An AC magnet's pull drops to nothing a hundred times a second unless part of each outer pole's flux is delayed. This piece does that as a closed electrical loop round one tooth of the pole, 3.3 mm wide and 7.8 mm deep. On the inner side it lies in a slot 1.5 mm deep, 1.1 mm wide at its mouth and 1.4 mm at its floor, undercut towards the tooth. The armature strikes the pole face, and the piece must stay below it and not shake loose. Outside the tooth, a return spring passes 1.5 mm away. The flux density in the tooth is at most about 1.9 T at 50 Hz, and the whole magnet may use 1.5 W. Two are needed for each device, 600,000 a year.

The loop works by the current induced in it, so its resistance must be low: copper, in one piece, without a joint. A ring blanked from strip gives that at little cost.

It is 1.1 mm thick, which leaves 0.4 mm between it and the pole face, so the armature never hits it. The webs are 1 mm wide. The inner one passes the slot's 1.1 mm mouth, and the outer one leaves 0.4 mm to the spring.

The tooth sees at most 4.44 x 50 x 1.9 T x 25 mm² = 10.5 mV. Round a path of about 27 mm with 1.1 mm² of section, or 0.4 milliohm, that makes 0.3 W at most, and two rings stay inside the magnet's 1.5 W.

After it is slipped over the tooth, the inner web is staked down and spreads by 0.3 mm into the undercut. That locks the ring without glue, which would have to stand heat and hammering.

A hole of exactly the tooth's 3.3 x 7.8 mm would give the ring no play to slip on with, so the blank's hole is 3.4 x 8.2 mm. Once the inner web is staked against the tooth, the 0.1 mm across lies inside the outer web, and the 0.4 mm to the spring allows for it.

CAD program (build123d, mm):

```python
"""Shading ring. As staked into the dovetail of its slot."""

from build123d import *

CUT = Mode.SUBTRACT
STACK = 7.8
CORE_Y = 16
RING_T = 1.1
RING_WEB = 1
RING_Y = 12.7
DOVETAIL = 0.3
SNUG = 0.1  # play across the tooth, all at the outer web once staked
PLAY = 0.2  # play at each end of the stack

half = (CORE_Y - RING_Y) / 2
outer, end = half + SNUG, STACK / 2 + PLAY  # the blank's hole is straight, 3.4 x 8.2
with BuildPart() as ring:
    with BuildSketch():
        with Locations((SNUG / 2, 0)):
            RectangleRounded(half + outer + 2 * RING_WEB, 2 * (end + RING_WEB), RING_WEB)
    extrude(amount=RING_T)
    with BuildSketch(Plane.XZ):
        Polygon((DOVETAIL - half, 0), (outer, 0), (outer, RING_T), (-half, RING_T), align=None)
    extrude(amount=end, both=True, mode=CUT)

result = ring.part
```
